- The upper run of a plastic cable carrier would sag over a long stroke. This part bears it in the middle.
- Datum: middle of the supported stretch (x = 0), backing face (depth 0), underside of the straight carrier (height 0).
- Carrier: 42 mm wide, 22 mm high, its middle at depth 47. Its end fitting is 48 mm wide.
- Support needed at least from x = -440 to +440.
- The carrier rolls on and off at both ends and may arrive up to 10 mm low.
- Left of x = -528 the carrier's bend needs the room.
- Load: about 5 N per metre, sliding.
- Fixed to plywood with 4.8 mm wood screws.
- Indoors, hidden; 200 a year.

A carrier that arrives low would butt against a plain shelf end. Each end therefore has a ramp, 40 mm long and sloping down 15 degrees. It drops 40 × sin 15° = 10.4 mm and starts 2 mm under the straight carrier, so it picks up a sag of about 12 mm. The left tip ends at x = -494, clear of the bend.

Between the ramps lies a 900 mm channel. Its back, 36 mm high, takes three screws. Its floor reaches to depth 78, and a 15 mm lip keeps the carrier from wandering off and stiffens the edge. The ramps are 62 mm wide, narrower than the floor, so they bend free of back and lip.

The load is tiny, so 1 mm sheet is enough. Galvanised steel, laser cut and folded, needs no coating afterwards.

The model, in build123d:

```python
"""Glide shelf. A ramp at each end takes up the carrier's upper run.

X runs along the wall, Y up and Z out from the backing. Y = 0 is the underside of the floor, 3 mm below the straight carrier's underside.
"""

import math
from build123d import *

TRAY_T = 1
TRAY_LIP = 15
GLIDE_L = 900
GLIDE_W = 78
GLIDE_BACK = 36
GLIDE_HOLES = [(x, 24) for x in (-400, 0, 400)]
RAMP_L, RAMP_W, RAMP_ANGLE = 40, 62, 15
CLEAR = {2.9: 3.2, 3: 3.4, 3.5: 4, 4: 4.5, 4.2: 5.2, 4.8: 5.2, 5: 5.5, 6: 6.6, 8: 9}    # clearance holes


def folded(t, *path):
    """Section of sheet t thick, lying left of the path, with an inner radius of t at each corner."""
    points = [Vector(*p) for p in path]
    ways = [(b - a).normalized() for a, b in zip(points, points[1:])]
    lefts = [Vector(-w.Y, w.X) for w in ways]
    far = [p + (a + b) * (t / (1 + a.dot(b))) for p, a, b in zip(points, lefts[:1] + lefts, lefts + lefts[-1:])]
    with BuildSketch() as section:
        Polygon(*points, *far[::-1], align=None)
        for p, q, a, b in zip(points[1:], far[1:], ways, ways[1:]):
            outer, inner = (p, q) if a.cross(b).Z > 0 else (q, p)
            fillet(section.vertices().sort_by_distance(outer)[0], 2 * t)
            fillet(section.vertices().sort_by_distance(inner)[0], t)
    return section.sketch


def holes(d, spots, plane=Plane.XY, depth=200):
    """Holes square to the plane, reaching depth to both sides of it."""
    with Locations(*(plane.location * Pos(*spot) for spot in spots)):
        Hole(d / 2, depth)


slope, knee = math.radians(RAMP_ANGLE), GLIDE_L / 2 + 5
tip, drop = knee + RAMP_L * math.cos(slope), -RAMP_L * math.sin(slope)
with BuildPart() as shelf:
    extrude(Plane.YZ * folded(TRAY_T, (TRAY_LIP, GLIDE_W), (0, GLIDE_W), (0, 0), (GLIDE_BACK, 0)), GLIDE_L / 2, both=True)
    extrude(Plane.XY.offset(GLIDE_W - 4 - RAMP_W / 2) * folded(TRAY_T, (-tip, drop), (-knee, 0), (knee, 0), (tip, drop)), RAMP_W / 2, both=True)
    holes(CLEAR[4.8], GLIDE_HOLES)

result = shelf.part
```
